A panel's main switch, breakers, leakage switches and main earth terminal clamp their wires with 42 of these cages, 42,000 a year. Each surrounds a copper or brass strip 6 mm wide and 1.5 or 2 mm thick; an M4 × 12 mm screw through the cage bears on the strip's front and so draws the cage forward, pressing a wire's ferrule, 3.6 to 5.8 mm across, a flat tab up to 6.3 mm wide, or both against the strip's back. Strip and contents together measure 3.0 to 8.8 mm, and the tightest housing leaves 10.1 mm across the strip, 8.1 mm along it and 12.24 mm behind its front face.

The cage carries force and no current, so it can be steel: a strip of 1.2 mm DC01, stamped, folded into a closed box and zinc plated. 42,000 a year pay for the tool.

The screw's thrust tries to open the box at the top. There the two ends overlap and are tapped together, so the screw itself locks them. The lap also gives the thread 2 × 1.2 = 2.4 mm, or 2.4 / 0.7 = 3.4 turns, where a single layer would give 1.7.

Outside it is 10 mm wide and 8 mm long, which fits the tightest housing. Inside, 7.6 mm of width take the 6.3 mm tab. From the strip's front to the cage's floor there are 11 mm when it is open, so the thickest stack of 8.8 mm goes in with 2.2 mm to spare. With the thinnest, 3.0 mm, the cage rises 8 mm and its top stands 11 mm over the strip, still 1 mm short of the screw's head.

The part in FreeCAD (millimetres):

```python
"""Terminal cage. Folded round a contact strip, whose front is z = 0, with z up toward the screw's head; its ends are lapped and tapped together. The screw bears on the strip and draws the wire up under it."""

import FreeCAD as App
import Part
from FreeCAD import Vector

cage_w = 10
cage_l = 8
cage_lap_gap = 0.05
cage_size = (cage_w, cage_l, 12.2, 3, 4, 1.2)


def outline(points, y):
    """A polygon of (x, z) points, the first one sharp; a third number rounds that corner, which must be square."""
    corners = [Vector(p[0], y, p[1]) for p in points]
    edges = []
    last = corners[0]
    for i in range(1, len(points)):
        corner = corners[i]
        if len(points[i]) == 3:
            r = points[i][2]
            back = (corners[i - 1] - corner).normalize()
            ahead = (corners[(i + 1) % len(corners)] - corner).normalize()
            start = corner + back * r
            end = corner + ahead * r
            centre = corner + (back + ahead) * r
            middle = centre + (corner - centre).normalize() * r
            edges.append(Part.makeLine(last, start))
            edges.append(Part.Arc(start, middle, end).toShape())
            last = end
        else:
            edges.append(Part.makeLine(last, corner))
            last = corner
    edges.append(Part.makeLine(last, corners[0]))
    return Part.Face(Part.Wire(edges))


w, length, under, over, thread, t = cage_size
lap = over - t - cage_lap_gap
r = t / 2  # inside radius of the bends

section = [
    # The outside of the cage's strip, from its inner lap round to the outer one
    (w / 2 - 1.5 * t, lap),
    (-w / 2, lap, r + t),
    (-w / 2, -under, r + t),
    (w / 2, -under, r + t),
    (w / 2, over, r + t),
    (-w / 2, over),
    # and back along the inside
    (-w / 2, over - t),
    (w / 2 - t, over - t, r),
    (w / 2 - t, -under + t, r),
    (-w / 2 + t, -under + t, r),
    (-w / 2 + t, lap - t, r),
    (w / 2 - 1.5 * t, lap - t),
]

cage = outline(section, -length / 2).extrude(Vector(0, length, 0))
result = cage.cut(Part.makeCylinder(thread / 2, over))
Part.show(result)
```
